Lid wanted for the grease room of a robot's elbow; 60 a year.

The room opens through a round hole of 346 in a milled rim, whose outside is 400 across. Datum is the rim's face, on the elbow axis. The rim has twelve M6 threads, 13 deep, on a circle of 381. Inside them runs a groove, 2.3 deep, between diameters 357 and 365, with an O-ring of 3 mm cord. The lid must squeeze that ring evenly all round. Behind it there is only grease, without pressure. In front, a cable conduit sweeps past with its nearest side 19 mm from the rim's face, so lid and screw heads have to stay well below that. Hands and cables touch the edge. Chips and mist land on it.

With no pressure behind it, the lid only has to stay flat enough to press the O-ring between screws. Those stand 381 × sin 15° = 99 mm apart. I take a plain disc of aluminium 5052, 4.76 mm thick. The ring is squeezed by 3 − 2.3 = 0.7 mm once the disc lies metal to metal on the rim.

The disc is 400 across, flush with the rim, so there is no step to collect chips. Its twelve 7 mm holes leave 6 mm of metal to the edge. They lie outside the O-ring, so the screws need no seals.

With low button heads the stack stands about 8 mm proud, some 11 clear of the conduit. The disc is laser cut, and its outer edges are chamfered 0.5 for hands and cables. Then it is painted.

CAD program (CadQuery, mm):

```python
"""Elbow disc."""

import cadquery as cq

EDGE_BREAK = 0.5

ELBOW_D = 400
DISC_T = 4.76

result = (
    cq.Workplane("XY")
    .circle(ELBOW_D / 2)
    .extrude(DISC_T)
    .edges("%CIRCLE")
    .chamfer(EDGE_BREAK)
    .cut(
        cq.Workplane("XY")
        .polarArray(381 / 2, 0, 360, 12)
        .circle(7 / 2)
        .extrude(DISC_T)
    )
)
```
